- Gives the balancing machine metal to drill away, one ring at each end of a magnet rotor; up to 3 g mm per end.
- Seat: shaft of 16.03 h5, in steel.
- At the front, the ring also sets the distance of 2.5 mm between the shaft's 18 mm collar and the rotor's core.
- The magnets' ends lie against it, from radius 11.4 to 14.4. It mustn't short-circuit their flux.
- A fixed winding with a bore of 30.4 mm surrounds it.
- 6000 rpm, 105 °C, 60,000 a year.

Steel would bridge the magnets' ends, so the ring has to be non-magnetic, and dense enough that a small hole counts. Brass C360 does both and turns fast from bar.

At 27 mm across it stays 1.7 clear of the winding and has 5.5 mm of radial width, of which the collar leaves 4.5 for the drill at the front. A 3 mm hole, 1.5 deep, takes out 0.09 g at a radius of about 11 mm, or 1 g mm. Three such holes side by side cover most of the 3 g mm, and a fourth makes up the rest.

The thickness is 2.5 mm, as the front ring spaces core and collar; the rear one is the same part.

Brass grows more than steel, by about 0.012 on this diameter at 105 °C. I therefore bore it to 15.98 H7, which on the h5 shaft is 0.024 to 0.05 tight cold and still 0.012 to 0.038 hot. All four edges have 0.3 chamfers, so it starts straight on the shaft whichever way round it is fed.

CAD program (build123d, mm):

```python
"""Balance ring. Without the balancing holes, which differ from rotor to rotor"""

from build123d import *

EDGE = 0.3
CORE_SEAT = 16
BALANCE_D, BALANCE_T, BALANCE_BORE = 27, 2.5, CORE_SEAT - 0.02  # brass grows faster than the shaft, so its fit is tighter


def turned(points):
    """The solid that a (radius, z) outline sweeps about Z; a third number rounds that corner."""
    with BuildPart() as solid:
        with BuildSketch(Plane.XZ) as outline:
            Polygon(*[point[:2] for point in points], align=None)
            for r, z, radius in (point for point in points if len(point) == 3):
                fillet(outline.vertices().sort_by_distance((r, z, 0))[0], radius)
        revolve(axis=Axis.Z)
    return solid.part


def sleeve(bore, outside, length, edge):
    """A ring with all four edges chamfered."""
    a, b = bore / 2, outside / 2
    return turned([(a + edge, 0), (b - edge, 0), (b, edge), (b, length - edge), (b - edge, length), (a + edge, length), (a, length - edge), (a, edge)])


with BuildPart() as ring:
    add(sleeve(BALANCE_BORE, BALANCE_D, BALANCE_T, EDGE))

result = ring.part
```
